- Fixed half of the fold joint in a drone's arm; 3,000 a year.
- Datum: tube axis; x = 0 at the fold pin, positive outward.
- Inner tube, 35 mm outside and 32 inside, ends at x -13.
- Vertical fold pin at y -25 in two bushes, 8 mm across and 4 long. The folding half's lug on it is 33.7 mm high and swings 112° toward -y. When open, the lug's heel lies 8.5 mm outward and 6.5 mm toward -y from the pin.
- When open, the folding half fills the -y side beyond x 7. Its own tube, 35 mm outside, begins at x 10 and runs outward on the same axis.
- A collar locks both halves. Its inner cone has a radius of 22.7 at x 11 and narrows outward by 3.8° to x 34.
- A swinging clip, 32.8 mm high with a 1.5 mm friction washer, sits on a vertical 3 mm pin, 40 long, at (2, 35).
- Motor leads run through the middle.
- Lift of 90 N acts at x 419. Outdoors, -20 to 50 °C.

A sleeve, two pairs of ears and a half-round tongue in one piece suit moulding at 3,000 a year. I choose glass-filled nylon; the mould parts through the tube's axis and has three slides.

The sleeve is 50 mm long and 40 mm across. Its seat is bored to 35.1 mm, because a drafted core would hold the tube only at one end. Glue and eight rivets fix the tube.

Lift bends the joint by 90 x 0.419 = 38 N m. If the pin took it all, each ear would see 38 / 0.0385 = 980 N, or 31 MPa under an 8 x 4 mm bush. The tongue relieves the ears: it reaches x 35 on the side away from the pin and carries the collar's cone, so the collar can wedge both halves together.

The ears are 4.5 mm thick. Their pockets beside the fold pin are only 1.5 mm deep. Pin and rivet holes are drilled in a jig, which keeps them in line.

CAD program (build123d, mm):

```python
"""Hinge root. Sleeve on the inner tube, ears for the fold pin and the clip, and a half-round tongue. The leaf is the folding half."""

import math
from build123d import *

TUBE_D, TUBE_WALL = 35, 1.5
DRAFT, SLIDE_DRAFT = 1, 0.5     # mouldings
FOLD_Y = -25
HEEL_ANGLE = 120                # here the lug's heel would meet the web; the arm stops at 112
CLIP_AT = (2, 35)
CLIP_PIN = (3, 40)
SLEEVE_D = 40
SLEEVE_X = -63
SLEEVE_RIVETS = (-51, -23)
RIVET_HOLE = 3.3
KNUCKLE_X = -13
FACE_X = 7
EAR_IN, EAR_OUT, EAR_R, WINDOW_Y = 17, 21.5, 10, -13.5
EAR_POCKET = 1.5
TONGUE_X, TONGUE_GROOVES = 35, (17, 26)
SEAT_D, SEAT_STOCK = TUBE_D + 0.1, 0.1                              # the tube's seat is bored; the stock at its mouth
TONGUE_ROUND = 10                                                   # of the leaf's inside corner, which the tongue's bevelled tip clears
TAPER_R, TAPER_ANGLE = 22.7, 3.8                                    # of tongue, leaf and the collar's skirt, at the collar's mouth
LOCK_X = 11
HEEL = (8.5, -6.5)
WEB_X = HEEL[0] * math.cos(math.radians(HEEL_ANGLE)) + HEEL[1] * math.sin(math.radians(HEEL_ANGLE))
BUSH_D = 8


def tan(degrees):
    return math.tan(math.radians(degrees))


def polar(r, degrees, side=0.0):
    """The point r out along a direction, and side to the left of it."""
    c, s = math.cos(math.radians(degrees)), math.sin(math.radians(degrees))
    return (r * c - side * s, r * s + side * c)


def inset(points, by):
    """An anticlockwise polygon with its sides moved in; by is one figure, or one for each side."""
    by = by if isinstance(by, list) else [by] * len(points)
    lines = []
    for (x0, y0), (x1, y1), d in zip(points, points[1:] + points[:1], by):
        length = math.hypot(x1 - x0, y1 - y0)
        a, b = (y0 - y1) / length, (x1 - x0) / length
        lines.append((a, b, a * x0 + b * y0 + d))
    return [((c * e - f * b) / (a * e - d * b), (a * f - d * c) / (a * e - d * b)) for (a, b, c), (d, e, f) in zip(lines[-1:] + lines, lines)]


def faceted(points, levels):
    """Flat facets through a polygon that is inset at each (height, inset)."""
    return Solid.make_loft([Wire.make_polygon([(x, y, z) for x, y in inset(points, by)]) for z, by in levels], ruled=True)


def oblong(x0, x1, y0, y1):
    return [(x0, y0), (x1, y0), (x1, y1), (x0, y1)]


def turned(points, axis=Axis.Z, arc=360):
    """A solid of revolution: (radius, z) about Z, or (x, radius) about X, beginning on the +y side."""
    corners = [(a, 0, b) if axis == Axis.Z else (a, b, 0) for a, b in points]
    return Solid.revolve(Face(Wire.make_polygon(corners)), arc, axis)


def peg(at, d, z0, z1, draft):
    """An upright cone that is d across at z0 and narrows toward z1."""
    return turned([(0, z0), (d / 2, z0), (d / 2 - abs(z1 - z0) * tan(draft), z1), (0, z1)]).moved(Location((*at, 0)))


def bore(at, along, d, depth):
    return Solid.make_cylinder(d / 2, depth, Plane(origin=at, z_dir=along))


def rivet_places():
    """Point on the sleeve and outward direction of its eight rivets: on top, on both sides and below."""
    return [((x, y * SLEEVE_D / 2, z * SLEEVE_D / 2), (0, y, z)) for x in SLEEVE_RIVETS for y, z in ((0, 1), (1, 0), (0, -1), (-1, 0))]


def cone_x(x0, x1, r):
    """A core that has this radius at x0 and opens toward x1."""
    return turned([(x0, 0), (x0, r), (x1, r + abs(x1 - x0) * tan(SLIDE_DRAFT)), (x1, 0)], Axis.X)


def tube_seat(x0, mouth, bored):
    """A tube's seat from its shoulder at x0: bored parallel, or as it is cored."""
    way = math.copysign(1, mouth - x0)
    if bored:
        r = SEAT_D / 2
        return turned([(x0, 0), (x0, r), (mouth - way * 0.5, r), (mouth, r + 0.5), (mouth, 0)], Axis.X)
    return cone_x(x0, mouth + way * 30, SEAT_D / 2 - SEAT_STOCK - abs(mouth - x0) * tan(SLIDE_DRAFT))


def along_x(y0, y1, z0, z1, x0, x1):
    """A block from x0 to x1 that grows toward x1 by a slide's draft."""
    return faceted(oblong(y0, y1, z0, z1), [(x0, 0), (x1, -abs(x1 - x0) * tan(SLIDE_DRAFT))]).moved(Plane.YZ.location)


def taper(x):
    """A point of the cone on which the collar wedges tongue and leaf against each other."""
    return (x, TAPER_R - (x - LOCK_X) * tan(TAPER_ANGLE))


def tongue_profile(start):
    """Tongue and leaf inside the collar's skirt: one cone from end to end, with grooves that core it out."""
    floor = SLEEVE_D / 2 + 0.3
    grooves = [p for x in TONGUE_GROOVES for p in (taper(x - 2.2), (x - 1.5, floor), (x + 1.5, floor), taper(x + 2.2))]
    return [taper(start), *grooves, taper(TONGUE_X)]


def split_side():
    """All on the leaf's side of the faces on which leaf and tongue meet; these have the draft of both moulds."""
    high, x1 = TAPER_R + 1, TONGUE_X + 30
    section = [(WINDOW_Y - 2, -high), (-high * tan(DRAFT), -high), (0, 0), (-high * tan(DRAFT), high), (WINDOW_Y - 2, high)]
    return faceted(section, [(FACE_X, 0), (x1, (FACE_X - x1) * tan(SLIDE_DRAFT))]).moved(Plane.YZ.location)


def hinge_root_hollows(bored=False):
    """What the three slides form: the tube's seat, the front with the knuckle's gap, and the clip's gap."""
    r = TUBE_D / 2 - TUBE_WALL
    seat = tube_seat(KNUCKLE_X, SLEEVE_X, bored)
    passage = turned([(KNUCKLE_X, 0), (KNUCKLE_X, r), (KNUCKLE_X + 3, r + 0.05), (KNUCKLE_X + 6, r + 1.3), (FACE_X, r + 1.5), (FACE_X, 0)], Axis.X)
    bevel = faceted([(TONGUE_X - TONGUE_ROUND - 7, -3), (TONGUE_X + 3, -3), (TONGUE_X + 3, TONGUE_ROUND)], [(-TAPER_R - 1, 0), (TAPER_R + 1, 0)])
    front = passage.fuse(cone_x(FACE_X, TONGUE_X + 30, SEAT_D / 2), bevel, along_x(-45, WINDOW_Y, -EAR_IN, EAR_IN, WEB_X, TONGUE_X + 30), split_side())
    gap = faceted(oblong(-EAR_IN + 0.25, EAR_IN - 0.25, KNUCKLE_X - 2, FACE_X + 2), [(5, 0), (75, -70 * tan(SLIDE_DRAFT))]).moved(Plane.ZX.location)
    return seat, front, gap


def ear_pockets():
    """Three pockets on top and three below; the two beside the fold pin are shallow, and leave the ear its strength."""
    outlines = [[(-10.5, -18), (0, -16.5), (-10.5, -6)], [(3.5, -16.5), (3.5, -6), (-7, -6)], [(-10.5, 6), (3.5, 6), (3.5, 26), (-4, 26)]]
    with BuildPart() as pockets:
        floors = (EAR_OUT - EAR_POCKET, EAR_OUT - EAR_POCKET, EAR_IN + 2.2)
        add([faceted(outline, [(s * z, 0.1), (s * (EAR_OUT + 1), 0)]) for outline, z in zip(outlines, floors) for s in (1, -1)])
        add(bore((KNUCKLE_X, 0, 0), (1, 0, 0), SLEEVE_D - 0.4, 30), mode=Mode.SUBTRACT)
    return pockets.part


drilled = True

seat, front, clip_gap = hinge_root_hollows(drilled)
cx, cy = CLIP_AT
with BuildPart() as root:
    side = FOLD_Y - EAR_R
    plan = [(KNUCKLE_X, side + 1), (KNUCKLE_X + 1, side), *[(x, FOLD_Y + y) for x, y in (polar(EAR_R + 0.4, a) for a in (-74, -42, -10, 22, 55))],
            (FACE_X - 1, cy - 8), *[(cx + x, cy + y) for x, y in (polar(6.2, a) for a in (-15, 25, 65, 105, 145))], (KNUCKLE_X, 16)]
    add(faceted(plan, [(-EAR_OUT, EAR_OUT * tan(DRAFT)), (0, 0), (EAR_OUT, EAR_OUT * tan(DRAFT))]))
    add(clip_gap, mode=Mode.SUBTRACT)
    add(ear_pockets(), mode=Mode.SUBTRACT)
    add(turned([(SLEEVE_X, 0), (SLEEVE_X, SLEEVE_D / 2), (FACE_X - 2.5, SLEEVE_D / 2), *tongue_profile(FACE_X + 0.5), (TONGUE_X, 0)], Axis.X))
    add(peg((sum(SLEEVE_RIVETS) / 2, 0), 12, TUBE_D / 2 - 1, EAR_OUT - 0.5, 5))      # accessory pad
    add([seat, front], mode=Mode.SUBTRACT)
    if drilled:
        with Locations((0, FOLD_Y)):
            Hole(BUSH_D / 2)
        with Locations(CLIP_AT):
            Hole(CLIP_PIN[0] / 2 + 0.1)
        for (x, _, _), way in rivet_places():
            add(bore((x, 0, 0), way, RIVET_HOLE, SLEEVE_D), mode=Mode.SUBTRACT)

result = root.part
```
